Three live plug-on jaws pass through the earthed steel back of a 600 V busway unit. Insulate them and the copper straps that feed the switch.

Heights are from the lowest phase's busbar, depths from the back's inner face. From left to right the jaws stand 60 mm apart, at heights 64, 32 and 0. Each is 18 mm wide, 16 high, and ends 52.9 mm behind; the back's windows are 28.5 x 26.5 mm. The bars run sideways, are 6.35 mm thick, and start 41.2 mm behind.

From each jaw an 18 mm strap climbs your part's front and bends forward at 95. The switch's base clamps your part, standing 3 mm off the back; its M5 screws pass midway between the jaws, at heights −37 and 48. The base is 166.4 mm wide, centred on the middle jaw, and reaches from height −63 to 89; over each strap its underside is hollow, 39 mm wide, and 16 deep beside the strap. An arc hood starts 64 mm in front, top edge at 103.

Surface distances: 50.8 mm between phases, 25.4 to earth. Indoors; 6,000 a year.

Sheet, noses and shields are one BMC moulding, so no joint leads from copper to steel near the jaws. It is compression moulded, with 1° of draft.

A 3 mm sheet fills the gap under the switch's base. Three hollow noses, 53 mm long, just cover the jaws' tips. Each has a slot 8 mm high at its mouth for the 6.35 mm bar, 18 mm deep. That leaves 6 mm beyond the bar's front and 33.8 mm of nose before the steel.

Between straps the sheet offers only 60 − 18 = 42 mm of surface, short of 50.8. A 6 mm rib on either side of each strap adds 12 mm apiece. The ribs also save the outer edges: 14.2 + 12 + 3 = 29 mm to earth, instead of 17.

A wall along the top, above the straps' bends, closes the space forward to the hood. Draft thins it from 4.4 to 2.2 mm.

The part in CadQuery (millimetres):

```python
"""Jaw insulator. Lines the back behind the switch's base, and shrouds each phase's plug-on jaw in a slotted nose.

x runs to the right, y up and z forward. z = 0 is the back's inner face; y = 0 is the switch's axis,
7 mm below the lowest phase's busbar; x = 0 lies 12 mm to the right of the middle jaw.
"""

import cadquery as cq

DEPTH = 118
T = 1.2
BACK = DEPTH - T
BAR_PITCH = 32
BAR_Z = [422 - i * BAR_PITCH for i in range(3)]
NOSE, NOSE_L, NOSE_WALL, BAR_SLOT, INSULATOR_T = (27.5, 25.5), 53, 2.8, (8, 18), 3
BARRIER, BARRIER_H, BARRIER_X = (2.5, 120), 6, 15  # ribs beside each feed strap: 50.8 over surfaces between phases, 25.4 to earth
AXIS_Y, AXIS_Z = BACK - 49, 351
POLE_PITCH, POLE_SHIFT = 60, -12
POLE_X = [POLE_SHIFT + i * POLE_PITCH for i in (-1, 0, 1)]
TROUGH_X = [POLE_SHIFT + i * POLE_PITCH / 2 for i in (-1, 1)]
NOSES = [(x, z - AXIS_Z) for x, z in zip(POLE_X, BAR_Z)]
RIM = 15
CHANNEL_OUT = 46.4
DRAFT = 1
LINE_BASE = (-56, 96)
LINE_SCREWS = (-30, 55)
HOOD = (53, 110)


def drafted(width, length, places, z, height, draft=DRAFT):
    """Rectangles centred on the places, extruded up or down from the level z and narrowing as they go."""
    solid = cq.Workplane("XY").pushPoints(places).rect(width, length).extrude(abs(height), taper=draft)
    if height < 0:
        solid = solid.mirror("XY")
    return solid.translate((0, 0, z))


def lining(y0, y1, height):
    """A full-width block from y0 to y1, standing on the back."""
    return drafted(2 * half, y1 - y0, [(POLE_SHIFT, (y0 + y1) / 2)], 0, height)


def nose_bores():
    return drafted(NOSE[0] - 2 * NOSE_WALL, NOSE[1] - 2 * NOSE_WALL, NOSES, INSULATOR_T, -NOSE_L - INSULATOR_T)


half = POLE_PITCH + CHANNEL_OUT / 2
barriers = [(x + s * BARRIER_X, HOOD[1] - BARRIER[1] / 2) for x in POLE_X for s in (-1, 1)]
screws = [(x, v) for x in TROUGH_X for v in LINE_SCREWS]

result = (
    lining(LINE_BASE[0], HOOD[1] + 1, INSULATOR_T)
    .union(lining(HOOD[1] - 3.4, HOOD[1] + 1, BACK - AXIS_Y + RIM))  # shields the straps' bends
    .union(drafted(*BARRIER, barriers, INSULATOR_T, BARRIER_H))
    .union(drafted(*NOSE, NOSES, 0, -NOSE_L))
    .cut(nose_bores())
    .cut(drafted(NOSE[0] + 2, BAR_SLOT[0], NOSES, -NOSE_L, BAR_SLOT[1]))
    .cut(cq.Workplane("XY").pushPoints(screws).circle(5.5 / 2).extrude(INSULATOR_T))
)
```
